A hydraulic cylinder pulls between a robot's column and its link arm. Each end turns on a roller bearing, and each needs a pin; the same one must fit both, so 600 a year.

Depths are from the outer end of the stack of rings that the pin passes through and clamps.

- Column: rings to 66 mm, with the Ø50 bearing from 13 to 53; then a Ø50 bore to 147, with a Ø44 hole on through its floor into the hollow column. Nothing supports the outer end.
- Link arm: rings to 111 mm, with the bearing from 58 to 98; then a Ø50 bore to 147. The outer rings are supported.
- An M12 screw with a cone point comes in from the side at 126 mm, in both.
- At the column the bearing sits in an eye with an open Ø90 recess, 3 mm below the datum.
- Pull: up to 83 kN, swinging.
- Dust and hosing. It must come out again after years.

The column is the hard case, because there the pin sticks out. The bearing's middle lies 33 mm in front of the bore, so 83 kN gives 2.74 kNm and 223 MPa in a 50 mm round. That calls for 42CrMo4. The pin is turned, the shank ground, and all of it zinc-plated against rusting into the bore. The shank measures 49.96 mm over the zinc.

It is 146 mm long, so its end stays 1 mm off the bore's floor and the head is sure to clamp the rings. A groove with a 44 mm root lies where the side screw enters. Its far flank slopes at 45°, so the cone point drives the pin inward as well as locking it. At the column the groove sits more than 50 mm inside the bore, away from the highest bending.

The head is 94 mm wide and 8 mm thick. It covers the eye's Ø90 recess and keeps most dirt off the bearing. An M12 thread in it takes a puller.

The part in CadQuery (millimetres):

```python
"""Balance pin. z = 0 is the underside of its head. The cone of a set screw bears on the groove's flank and draws it down on the spacers; the thread takes a puller."""

import math
import cadquery as cq

LEAD_IN = 1
PLAY = 0.04  # a pilot or pin is so much under its size
PITCH = {3: 0.5, 5: 0.8, 6: 1, 8: 1.25, 10: 1.5, 12: 1.75, 14: 1.5, 16: 2, 17: 1, 18: 1.5, 20: 2.5, 22: 1.5, 23: 1, 27: 2, 40: 1.5}
POINT = 140  # drill point
EYE_BEARING = (50, 80, 40)
PIN_LENGTH, PIN_HEAD, PIN_PULLER = 146, (94, 8), (12, 16)
PIN_GROOVE = (44, 126, 8)
CONE_TIP = 3


def turn(corners, z=0):
    """Revolves corners (radius, height) about Z, with heights from z."""
    return cq.Workplane("XZ", origin=(0, 0, z)).polyline(corners).close().revolve(360, (0, 0, 0), (0, 1, 0))


def thread_depth(d, engaged):
    """Depth of thread and of core hole for a screw that goes in so far."""
    return engaged + 2 * PITCH[d], engaged + 4.5 * PITCH[d]


def tap(z, d, engaged):
    """The hollow of a blind tapped hole that goes down from z."""
    (full, deep), core = thread_depth(d, engaged), (d - PITCH[d]) / 2
    tip = deep + core / math.tan(math.radians(POINT / 2))
    return turn([(0, 0), (d / 2, 0), (d / 2, -full), (core, -full), (core, -deep), (0, -tip)], z)


GROOVE_FROM = -PIN_GROOVE[1] - CONE_TIP / 2 + 0.5

shank, root, wide = (EYE_BEARING[0] - PLAY) / 2, PIN_GROOVE[0] / 2, PIN_GROOVE[2]
head, top = PIN_HEAD[0] / 2, PIN_HEAD[1]

pin = turn([
    (0, -PIN_LENGTH), (shank - 1, -PIN_LENGTH), (shank, 3 - PIN_LENGTH),
    (shank, GROOVE_FROM + root - shank), (root, GROOVE_FROM), (root, GROOVE_FROM + wide), (shank, GROOVE_FROM + wide),
    (shank, 0), (head - LEAD_IN, 0), (head, LEAD_IN), (head, top - LEAD_IN), (head - LEAD_IN, top), (0, top),
])
pin = pin.cut(tap(top, *PIN_PULLER))

result = pin
```
